Please design the small pulley on a shaker's motor. Through a Z-section belt it drives a pulley of 250 mm datum diameter, which must reach 400 rpm. The motor is rated for 150 W and 2,000 rpm, and we'd like some speed in hand. Centres are 252 mm, adjustable by 16 mm either way.

Heights are from the motor's mounting face. The shaft is 12 mm across and ends at 52, with a flat 1 mm deep from 24 upward. The belt's centre line is at 47.3. Screw heads round the shaft reach 11.4, and the deck's top is at 14.3. The motor goes in from below with its pulley already fitted, through an opening 90 mm wide.

It runs day and night for three years in a dry space below the shaker's heated chamber and open to it, so allow for 60 °C. The pulley should come off the shaft without a puller. Quantity is 400 a year.

At the motor's full 2,000 rpm the pulley would need a datum diameter of 250 × 400 / 2,000 = 50 mm. I chose 56 mm, so 400 rpm takes about 1,790 and leaves a tenth in hand. At that diameter the groove is 34°. The outside is 60 mm, which passes the 90 mm opening easily.

The shaft ends only 4.7 mm above the belt's centre line, so the hub has to point down toward the motor. It is 32 mm across and 16 mm long, and brings the pulley's lower end to 23.3 mm, clear of deck and screw heads. Nearly 29 mm of shaft is then inside the bore.

An M5 set screw in the hub presses on the flat. The torque is 150 / 187 = 0.8 N m, or about 130 N at the shaft's surface. Slackening one screw frees the pulley.

It is round throughout apart from that hole, so it is turned from 6061-T6 bar.

CAD program (FreeCAD, mm):

```python
"""Motor pulley, about the shaft's axis. Heights are from the floor under the shaker; the motor's mounting face is at 280.71."""

from math import radians, tan
import FreeCAD as App
import Part
from FreeCAD import Vector

TO_LEFT = Vector(-1, 0, 0)
BELT_Z = 328
BELT_W = 8.5
BELT_TOP = 2
GROOVE = 9.5
PINION_D = 56
MOTOR_SHAFT = 12
PINION_Z, PINION_HUB, PINION_SET_Z = (304, 336), 32, 312


def turned(*profile):
    points = [Vector(r, 0, z) for r, z in profile]
    face = Part.Face(Part.makePolygon(points + points[:1]))
    return face.revolve(Vector(0, 0, 0), Vector(0, 0, 1), 360)


def vee(pitch_d):
    """Section Z groove of 34 or 38 degrees, from its lower lip to its upper."""
    r, flank = pitch_d / 2 + BELT_TOP, tan(radians(17 if pitch_d <= 80 else 19))
    wide, narrow = BELT_W / 2 + BELT_TOP * flank, BELT_W / 2 - (GROOVE - BELT_TOP) * flank
    return [(r, BELT_Z - wide), (r - GROOVE, BELT_Z - narrow), (r - GROOVE, BELT_Z + narrow), (r, BELT_Z + wide)]


PINION_R, PINION_LOW = PINION_D / 2 + BELT_TOP, 2 * BELT_Z - PINION_Z[1]

bore = MOTOR_SHAFT / 2
pulley = turned(
    (bore, PINION_Z[0]),
    (PINION_HUB / 2, PINION_Z[0]),
    (PINION_HUB / 2, PINION_LOW),
    (PINION_R, PINION_LOW),
    *vee(PINION_D),
    (PINION_R, PINION_Z[1]),
    (bore, PINION_Z[1]),
)
pulley = pulley.cut(Part.makeCylinder(2.5, PINION_HUB, Vector(0, 0, PINION_SET_Z), TO_LEFT))

result = pulley
Part.show(result)
```
